- The grip by which an operator winds a vacuum gate valve open or shut, about 28 turns each way.
- It stands on the flat end of an aluminium crank drum of Ø68 mm, parallel to the drum's axis and 27 mm from it.
- The drum offers an M6 thread in a hole 15 mm deep.
- Load: allow 2 N m at the crank, so 2 / 0.027 = 74 N, taken as 75 N, sideways on the grip.
- Several times a day, with bare or gloved hands, in a laboratory. The pin must not work loose or leave rust or paint on gloves that later touch vacuum parts.
- 20 a year.

Gloves that touch this pin go on to vacuum parts, so it is plain stainless steel 304, without paint or plating. It is turned, threaded and broached from bright bar and then passivated.

- **Grip Ø11 × 54 mm.** This gives room for three fingers. The tip is chamfered, so no sharp edge meets the hand.
- **Square shoulder against the drum.** Screwed down tight, the Ø11 mm shoulder takes the bending. By itself, 75 N at mid-grip pulls the thread with 75 × 27 / 5.5 = 370 N, or 370 / 16.6 = 22 MPa at its relief. Without the shoulder, the thin relief would have to bend.
- **Thread M6 × 11 mm.** It ends 4 mm above the hole's floor, so the shoulder always seats first. The relief under the shoulder lets it sit flat.
- **Hexagon socket in the tip, 5 mm across flats and 5 mm deep.** No tool can hold a smooth, round pin to screw it down tight. With friction of 0.3, the sliding hand turns it with 75 × 0.3 × 5.5 = 124 N mm, which unscrews a loose pin in one direction of winding. So the pin is tightened to 2 N m by its socket, with medium-strength threadlocker of a grade for passive metals. This holds the shoulder down with about 2 / (0.2 × 0.006) = 1670 N, well over the hand's 370 N. The relief is then pulled with 1670 / 16.6 = 101 MPa, and soft 304 yields at about 200 MPa.

The grip is one solid piece without a turning sleeve: the hand slides round it, and nothing can rattle or wear.

CAD program (CadQuery, mm):

```python
"""Crank pin."""

import math
import cadquery as cq

PITCH = {2: 0.4, 3: 0.5, 4: 0.7, 5: 0.8, 6: 1, 8: 1.25, 10: 1.5, 12: 1.75, 16: 2}


def turned(profile):
    """A profile of (radius, z), revolved about the z axis."""
    return cq.Workplane("XZ").polyline(profile).close().revolve(360, (0, 0), (0, 1))


def stud(d, pitch, shoulder, tip):
    """A thread from a shoulder to its tip, with a relief at one end and a chamfer at the other."""
    way, root = math.copysign(1, tip - shoulder), d / 2 - 0.7 * pitch
    relief = shoulder + way * 1.6 * pitch
    return turned([(0, shoulder), (root, shoulder), (root, relief), (d / 2, relief), (d / 2, tip - way * 0.7 * pitch), (root, tip), (0, tip)])


piece = turned([(0, 0), (5.5, 0), (5.5, 52), (4.5, 54), (0, 54)])
piece = piece.union(stud(6, PITCH[6], 0, -11))
# Socket for a 5 mm key; the pin is tightened to 2 N m with threadlocker
piece = piece.cut(cq.Workplane("XY", origin=(0, 0, 49)).polygon(6, 5 / math.cos(math.pi / 6)).extrude(5))

result = piece
```
